Job: shield the gas taps, gas pipe and control panel of a grill from its firebox, which runs at 250 °C just behind them. Datum: the line of the four tap axes, at the grill's middle.

- Taps: 73.5 and 220.5 to each side. Each has a neck 12 in diameter with a cone 20 in diameter at its end. The shield is fitted from behind, over the cones.
- Each tap's spark terminal, 2.4 in diameter, passes through 16 above its axis.
- The gas pipe, 16 in diameter, crosses the shield's plane 325 to the right and 22 below.
- Side supports: flat flanges with pilot holes for 4.2 mm screws, 335 to each side, 14 and 74 above.
- Free height: from 65 below to 105 above.
- One per grill, 2,500 a year. It carries nothing but itself.

With no load to carry, the shield can be thin: 0.8 mm galvanised sheet, left bright to reflect the heat. Lips 12 mm deep, folded forward along top and bottom, keep it from flapping. Laser cutting and folding need no tool of their own.

It covers from 60 below the taps to 98 above. The upper part is 694 wide and reaches the side flanges. Lower down, the gas pipe is in the way, so below 6 mm under the tap line the sheet narrows to 550. The pipe passes under the step with 8 mm to spare.

Each tap gets one upright slot, 24 wide and 40 high, for neck and spark terminal together. The width lets the 20 mm cone through with 2 mm all round. The screw holes are 5.5 mm, so the shield can shift to suit the taps.

The model, in CadQuery:

```python
"""Front shield. Bright sheet between the firebox and the taps, manifold and control panel"""

import cadquery as cq

WIDTH = 780
CASTOR_H, PLATE_T, BASE_H, SIDE_H, FRAME_H = 135, 4, 40, 588, 172
POST = 40
SHEET, THIN = 1.5, 0.8  # the cabinet's sheet and this shield's, both galvanised
BEND = 2 * SHEET
OPENING = WIDTH - 2 * POST
BASE_Z = CASTOR_H + PLATE_T
FLOOR_Z = BASE_Z + BASE_H
SEAM_Z = FLOOR_Z + SIDE_H
TOP_Z = SEAM_Z + FRAME_H
M5_CLEAR = 5.5
SHIELD_NOTCH = 275
SHIELD_LOW, SHIELD_STEP, SHIELD_TOP = SEAM_Z + 5, SEAM_Z + 59, TOP_Z - 9
SHIELD_SCREWS = [(335, SHIELD_STEP + z) for z in (20, 80)]
KNOB_PITCH, KNOB_Z = 147, TOP_Z - 107
KNOB_XS = [(i - 1.5) * KNOB_PITCH for i in range(4)]
STRIKER_UP = 16
SIDES = (-1, 1)

low, step, top = [z - KNOB_Z for z in (SHIELD_LOW, SHIELD_STEP, SHIELD_TOP)]

# channel with its flanges turned forward, to -Y; the inside radius is THIN
inside = (
    cq.Workplane("XY", origin=(0, -12, low + THIN))
    .box(2 * SHIELD_NOTCH, 12, top - low - 2 * THIN, centered=(True, False, False))
    .edges("|X and >Y")
    .fillet(THIN)
)
channel = (
    cq.Workplane("XY", origin=(0, -12, low))
    .box(2 * SHIELD_NOTCH, 12 + THIN, top - low, centered=(True, False, False))
    .edges("|X and >Y")
    .fillet(2 * THIN)
    .cut(inside)
)

wings = cq.Workplane("XY", origin=(0, 0, step)).box(
    OPENING - 2 * BEND, THIN, top - step - 2 * THIN, centered=(True, False, False)
)

shield = (
    channel.union(wings)
    .copyWorkplane(cq.Workplane("XZ"))
    .pushPoints([(x, STRIKER_UP / 2) for x in KNOB_XS])
    .slot2D(STRIKER_UP + 24, 24, 90)  # for each tap's neck and spark terminal
    .cutThruAll()
    .copyWorkplane(cq.Workplane("XZ"))
    .pushPoints([(s * x, z - KNOB_Z) for x, z in SHIELD_SCREWS for s in SIDES])
    .circle(M5_CLEAR / 2)
    .cutThruAll()
)

result = shield
```
